Design the electronics box for a lifter used in rain and slurry, 150 a year, with no budget for a mould. It hangs through the housing's 3 mm top sheet. Zero is the sheet's upper face, in the box's middle.

Below the sheet you have 40 mm of depth, and an air tube runs along one long side, 38 mm from the middle. A foam frame, 4 mm thick, seals box to sheet, and another of 2 mm, 122 x 80, seals the lid. Both want 30 % squeeze however hard the screws are tightened. Four M4 screws on 110 x 68 pass through lid, box and sheet into nuts welded under the sheet.

The circuit board is 96 x 58, held by four 2.9 x 9.5 tapping screws on 86 x 48, its underside at z 9.4. Plugs hang 24 mm below it. One end takes a sounder with a 12 mm neck at z -21, the other an 18 mm cable grommet at z -24.

Printing in nylon powder gives flange, tub and posts in one piece without a mould.

The tub is 118 x 72 and 38 deep with 2.5 mm walls, so it clears the tube by 2 mm. Its corners are cut off by 20 mm. With square corners the four M4 holes would fall into the sheet's opening.

The flange is 134 x 90 and starts at z 2.8, the height of the lower foam at 30 % squeeze. Its top is at z 9, with a bed 1.4 deep for the lid's foam. At each M4 screw a zinc-plated steel sleeve, 8 mm outside, 4.5 inside and 9 long, is pressed into an 8 mm hole in the flange so that it stands from z 0 to 9. Lid, sleeve and sheet meet hard there. A fully tightened M4 pulls about 4 kN. On the sleeve's 34 mm² that is 116 MPa. Even mild steel bears that, as it yields at 235, but a stop printed in one with the flange would yield near 48 and let the foam be crushed. The lid is nylon too, and the 23 mm² under a screw's 7 mm head would bear 177 MPa. So the lid's designer is asked for steel sleeves as well, 7 mm outside, 4.5 inside and 4 long, pressed into 7 mm holes from z 9 to 13, where they stand on those of the box. Washers 8 mm across and 0.5 thick, in screw seats widened to 8.4 mm and sunk to z 13, pass the pull to the sleeves and hold the lid down. The wider seats would cut 0.3 mm into the recess of the lid's film, so the lid's designer is also asked to round the corners of film and recess to 8 mm instead of 4. With sleeves in both box and lid, the foams keep their 30 % however hard the screws are tightened. The model below is the printed box alone, with the holes for its sleeves.

Four 7 mm posts rise from the floor to z 9.4 for the board, with 2.3 mm pilot holes 11 deep. They merge with the cut corners, which stiffens them.

The model, in FreeCAD:

```python
"""Control box."""

import FreeCAD as App
import Part
from FreeCAD import Vector

BOX_SEAL_GAP = 2.8
LID_SEAL = (122, 80, 5)
LID_SEAL_GAP = 1.4
BOX_FLANGE, BOX_FLANGE_TOP = (134, 90, 8), 9
TUB_L, TUB_W, TUB_CORNER, TUB_DEPTH, BOX_WALL = 118, 72, 20, 38, 2.5
BOX_SCREWS = (110, 68)
BOX_STOP = 8
SOUNDER_Z, SOUNDER_NECK, INLET_Z, INLET_HOLE = -21, 12, -24, 18
BOARD_Z = 9.4
BOARD_SCREWS = (86, 48)


def round_uprights(solid, radius):
    """Fillet the vertical edges of a prism."""
    uprights = [e for e in solid.Edges
                if abs(e.Vertexes[0].Point.z - e.Vertexes[-1].Point.z) > 0.01]
    return solid.makeFillet(radius, uprights)


def rounded_block(length, width, radius, z, height):
    """A block with rounded corners, centred on the z axis."""
    block = Part.makeBox(length, width, height, Vector(-length / 2, -width / 2, z))
    return round_uprights(block, radius)


def tub(grow, z, height):
    """The control box below its flange; the cut corners leave steel for the four screws."""
    x, y = TUB_L / 2 + grow, TUB_W / 2 + grow
    c = TUB_CORNER + grow / 2
    points = [(x, c - y), (x, y - c), (x - c, y), (c - x, y),
              (-x, y - c), (-x, c - y), (c - x, -y), (x - c, -y)]
    outline = Part.makePolygon([Vector(px, py, z) for px, py in points + points[:1]])
    return round_uprights(Part.Face(outline).extrude(Vector(0, 0, height)), 5 + grow)


def grid(length, width, z):
    """The four corners of a rectangle centred on the z axis."""
    return [Vector(sx * length / 2, sy * width / 2, z) for sx in (-1, 1) for sy in (-1, 1)]


box = rounded_block(*BOX_FLANGE, BOX_SEAL_GAP, BOX_FLANGE_TOP - BOX_SEAL_GAP)
box = box.makeFillet(2, [e for e in box.Edges if e.CenterOfMass.z > BOX_FLANGE_TOP - 0.01])
box = box.fuse(tub(0, -TUB_DEPTH, TUB_DEPTH + BOX_SEAL_GAP)).removeSplitter()
box = box.cut(tub(-BOX_WALL, BOX_WALL - TUB_DEPTH, TUB_DEPTH + BOX_FLANGE_TOP))

# bed of the lid's seal
box = box.cut(rounded_block(LID_SEAL[0] + 0.6, LID_SEAL[1] + 0.6, LID_SEAL[2],
                            BOX_FLANGE_TOP - LID_SEAL_GAP, LID_SEAL_GAP + 1))

# for pressed-in steel sleeves, the stops that set the squeeze of both seals
box = box.cut([Part.makeCylinder(BOX_STOP / 2, BOX_FLANGE_TOP + 1, p)
               for p in grid(*BOX_SCREWS, 0)])

# the board's posts
down = Vector(0, 0, -1)
posts = grid(*BOARD_SCREWS, BOARD_Z)
box = box.fuse([Part.makeCylinder(3.5, BOARD_Z + TUB_DEPTH - 1, p, down) for p in posts])
box = box.removeSplitter()
box = box.cut([Part.makeCylinder(1.15, 11, p, down) for p in posts])

box = box.cut(Part.makeCylinder(SOUNDER_NECK / 2 + 0.2, 4 * BOX_WALL,
                                Vector(-TUB_L / 2 - 2 * BOX_WALL, 0, SOUNDER_Z), Vector(1, 0, 0)))
box = box.cut(Part.makeCylinder(INLET_HOLE / 2, 4 * BOX_WALL,
                                Vector(TUB_L / 2 - 2 * BOX_WALL, 0, INLET_Z), Vector(1, 0, 0)))

result = box.removeSplitter()
Part.show(result)
```
